- Ties the front and rear base beams of a stone saw together and carries the adjustable rests under its table.
- Datum: midway between the beams, level with their tops.
- The beams' inner faces lie 688.4 mm in front of and behind the datum. Both beams are 152.4 mm high.
- An M20 threaded rest stands upright 590 mm behind and, on half of the parts, another 640 mm in front. Each screws through a 64 mm square pad on top of this part, and its rod may have to go down below the top face.
- The worst load is 6.2 kN downward on the rear rest, while the table is locked down.
- Water and abrasive slurry drip on it all day.
- 160 a year.

The part is a straight tie with one or two point loads, so I saw it from S235 box section, 1376.8 mm long, to fit between the beams. It is 152.4 mm high like them, which lets the end welds run over the full flat height of the beams' sides.

The rear load makes 6,200 x 98.4 x 1278.4 / 1376.8 = 0.57 kN m. That is about 5 MPa at the drilled section, so strength does not set the size. The width of 101.6 mm does matter: with 6.35 mm walls and rounded corners it leaves 76 mm of flat top for the 64 mm pads.

A 22 mm hole at each of the two places lets a rod pass into the box; all the parts are drilled alike. Half of them have no front rest, though, and their front hole, left open on top, would let slurry run in and silt up the box. I close it with a ribbed rubber plug for a 22 mm hole in a 6.35 mm wall, pressed in after galvanising. Slurry calls for galvanising inside and out, so the underside has two 12 mm vents, 120 mm from the ends.

The part in FreeCAD (millimetres):

```python
"""Cross member. The origin is the centre of the box, 76.2 below the brief's datum; x points to the rear and z up."""

import FreeCAD as App
import Part
from FreeCAD import Vector

IN = 25.4
T6 = 6.35
BOX_CORNER = 2  # outside corner radius of a box section, in walls
VENT, VENT_END = 12, 120  # galvanising vents in closed sections
SIDES = (-1, 1)
UP = Vector(0, 0, 1)
DOWN = Vector(0, 0, -1)
MID_Y = 100
BASE_W = 4 * IN
BASE_H = 6 * IN
BASE_HALF = 790
STRINGER_Y = (-690, -230, 230, 690)
REST_Y = (-540, STRINGER_Y[-1])  # the front and the rear rest, measured from the machine's zero, as is MID_Y, the middle between the beams


def seats(points, way):
    """Places whose z points the given way: out of the work, for a screw."""
    return [App.Placement(Vector(*p), App.Rotation(UP, way)) for p in points]


def drill(places, d, depth, start=0):
    """Holes under the seats, from start to depth."""
    hole = Part.makeCylinder(d / 2, depth - start, Vector(0, 0, -depth))
    return [hole.transformed(p.toMatrix()) for p in places]


def rounded_bar(w, h, r, length):
    """A bar along x, centred on the origin, with its long edges rounded."""
    bar = Part.makeBox(length, w, h, Vector(-length / 2, -w / 2, -h / 2))
    long_edges = [e for e in bar.Edges if e.BoundBox.XLength > length / 2]
    return bar.makeFillet(r, long_edges)


def box_section(w, h, wall, length):
    """A length of box section along x, about the origin."""
    outside = rounded_bar(w, h, BOX_CORNER * wall, length)
    inside = rounded_bar(w - 2 * wall, h - 2 * wall, (BOX_CORNER - 1) * wall, length)
    return outside.cut(inside)


def vents(length, h, wall):
    """In the underside of a section that lies along x."""
    return drill(seats([(s * (length / 2 - VENT_END), 0, -h / 2) for s in SIDES], DOWN), VENT, wall)


length = 2 * (BASE_HALF - BASE_W)
holes = vents(length, BASE_H, T6)
holes += drill(seats([(y - MID_Y, 0, BASE_H / 2) for y in REST_Y], UP), 22, T6)  # a rubber plug closes the front hole where no rest stands

result = box_section(BASE_W, BASE_H, T6, length).cut(holes)
Part.show(result)
```
